Behind the elbow of a robot arm, the forearm's roll drive sticks out and needs a housing, 100 a year. Distances run back from the elbow axis, about the roll axis: a metal wall at 44 mm has M3 threads 51 mm from the roll axis, at 0°, 146° and 214°, and the drive reaches from there to the plugs on its circuit board at 156 mm. Its flange is 74 mm across, and cores beside it reach out to 41.5 mm from the axis. The elbow's covers close round the housing with a 91.6 mm hole and hide whatever lies in front of it; their seam runs level with the roll axis. It must come off for service, and takes only knocks indoors.

The cores set the inside and the covers' hole sets the outside. Between a 41.5 mm reach and a 45.8 mm hole radius, a 2.4 mm wall fits: 43.1 mm inside and 45.5 mm outside, which leaves 1.6 mm beside the cores and 0.3 mm at the hole.

I print it in ABS as a cup, standing on its closed end, and paint it. The end lies at 162 mm, so 3.6 mm remain between its inner face and the plugs. Its outer edge has a 12 mm radius.

There's no room for screws inside the cup, so three lugs, 4 mm thick, stand out at its mouth, where the elbow's covers hide them. The lugs and the rounded edge overhang in the print, so both get supports, and I sand off their marks before painting. With those covers off, three screws free the housing and it slides straight back over the drive. A groove 0.4 mm wide and deep carries the covers' seam on round the cup.

The model, in FreeCAD:

```python
"""Stub."""

import FreeCAD as App
import Part
from FreeCAD import Vector

FORWARD = Vector(0, -1, 0)  # levels on it run forward, along -y
SHELL_WALL = 2.4
CLEARANCE = {3: 3.4, 4: 4.5, 5: 5.5}

REDUCER_FACE, REDUCER_FLANGE_THICK = 19, 7
STUB_RADIUS, STUB_END, STUB_ROUND, SEAM = 45.5, -162, 12, 0.4
ROLL_FACE = -32  # output of the forearm's reducer
ROLL_SEAT = ROLL_FACE - REDUCER_FACE
mouth = ROLL_SEAT + REDUCER_FLANGE_THICK
STUB_SCREW_RADIUS, STUB_SCREW_ANGLES, STUB_LUG = 51, (0, 146, 214), 4


def stub_room(wall):
    end = STUB_END + wall
    room = Part.makeCylinder(STUB_RADIUS - wall, mouth - end, Vector(0, -mouth, 0), -FORWARD)
    rim = [e for e in room.Edges if abs(e.CenterOfMass.y + end) < 1e-4]
    return room.makeFillet(STUB_ROUND - wall, rim)


def stub_groove():
    """It carries the shells' seam on round the stub."""
    width, length = 2 * STUB_RADIUS + 2, mouth - STUB_END - 10
    groove = Part.makeBox(width, length, SEAM, Vector(-width / 2, -STUB_END + 1 - length, -SEAM / 2))
    return groove.cut(stub_room(SEAM))


def stub_lug(angle):
    """A round-ended lug with its screw hole, rooted in the shell."""
    y, inner, outer, half = -mouth, STUB_RADIUS - 5, STUB_SCREW_RADIUS, 5
    a, b = Vector(inner, y, -half), Vector(outer, y, -half)
    c, d = Vector(outer, y, half), Vector(inner, y, half)
    profile = Part.Wire([
        Part.LineSegment(a, b).toShape(),
        Part.Arc(b, Vector(outer + half, y, 0), c).toShape(),
        Part.LineSegment(c, d).toShape(),
        Part.LineSegment(d, a).toShape(),
    ])
    lug = Part.Face(profile).extrude(Vector(0, STUB_LUG, 0))
    hole = Part.makeCylinder(CLEARANCE[3] / 2, STUB_LUG + 2, Vector(outer, y - 1, 0), -FORWARD)
    return lug.cut(hole).rotated(Vector(0, 0, 0), FORWARD, angle)


stub = stub_room(0).cut(stub_groove())
stub = stub.multiFuse([stub_lug(a) for a in STUB_SCREW_ANGLES]).removeSplitter()
stub = stub.cut(stub_room(SHELL_WALL)).removeSplitter()

result = stub
Part.show(result)
```
